A rack of microplates is lowered by hand on to a robot's deck, and one upright pin per rack sets its place. The rack has a hole for a 6.4 mm pin and rests on a disc round the pin's foot.

With the disc's top as z = 0, the pin passes down through:

- the acetal disc, 3 mm thick, bore 5.6 mm, which the pin must also keep in place
- the ABS deck, 2.5 mm thick here, hole 6 mm
- an aluminium plate, 6 mm thick, in which it is anchored; 8 mm below that is free.

It must stay tight even if the plastic creeps, and be fitted from above with hand tools. People can't see the hole well while lowering a rack. A badly aimed rack may rest its full 60 N on the tip, and a seated one may be pushed sideways with 20 N. The deck is wiped with 70% ethanol. Make 800 a year.

I turn the pin from stainless 303, which stands ethanol and wear from the racks.

Above the disc it is 6.4 mm across and 11 mm high. The top 6 mm curve in to a 1 mm tip, so a rack up to 2.7 mm off still finds its way down.

Below, a 5.5 mm shank is 5.5 mm long, the thickness of disc and deck together. Its end seats on the aluminium plate, so the M4 thread pulls metal on metal and creeping plastic can't loosen it. The 6.4 mm body overlaps the disc's bore by 0.4 mm all round and keeps the disc down.

The weakest section is the 3 mm neck above the thread. If the seat gave no help, 20 N at the top of the straight part, 12 mm above the thread, would cause 20 x 12 / 2.65 = 91 N/mm², under half of the steel's yield.

Two spanner flats, 5.5 mm apart, start 2.2 mm up. Below them a full 6.4 mm ring locates the rack, however the thread stops.

CAD program (CadQuery, mm):

```python
"""Locating pin."""

import cadquery as cq

DECK_WALL = 4
DISC_H = 3
RECESS = 1.5
PIN_D, PIN_H, PIN_NOSE, PIN_FLATS, PIN_FLAT_Z = 6.4, 11, 6, 5.5, 2.2
PIN_SHANK, PIN_SHANK_L, PIN_STUD = 5.5, DISC_H + DECK_WALL - RECESS, 12  # the shank passes disc and deck, and seats on the rack plate

pin = (
    cq.Workplane("XZ")
    .moveTo(0, PIN_H)
    .lineTo(0, -PIN_STUD)
    .lineTo(1.5, -PIN_STUD)
    .lineTo(2, 0.5 - PIN_STUD)
    .lineTo(2, -PIN_SHANK_L - 1.5)
    .lineTo(1.5, -PIN_SHANK_L - 1.5)
    .lineTo(1.5, -PIN_SHANK_L)
    .lineTo(PIN_SHANK / 2, -PIN_SHANK_L)
    .lineTo(PIN_SHANK / 2, 0)
    .lineTo(PIN_D / 2, 0)
    .lineTo(PIN_D / 2, PIN_H - PIN_NOSE)
    .tangentArcPoint((0.5, PIN_H), relative=False)
    .close()
    .revolve(360, (0, 0, 0), (0, 1, 0))
)

# spanner flats
flats = (
    cq.Workplane("XY", origin=(0, 0, PIN_FLAT_Z))
    .rarray(PIN_FLATS + PIN_D, 1, 2, 1)
    .rect(PIN_D, PIN_D)
    .extrude(PIN_H - PIN_FLAT_Z)
)

result = pin.cut(flats)
```
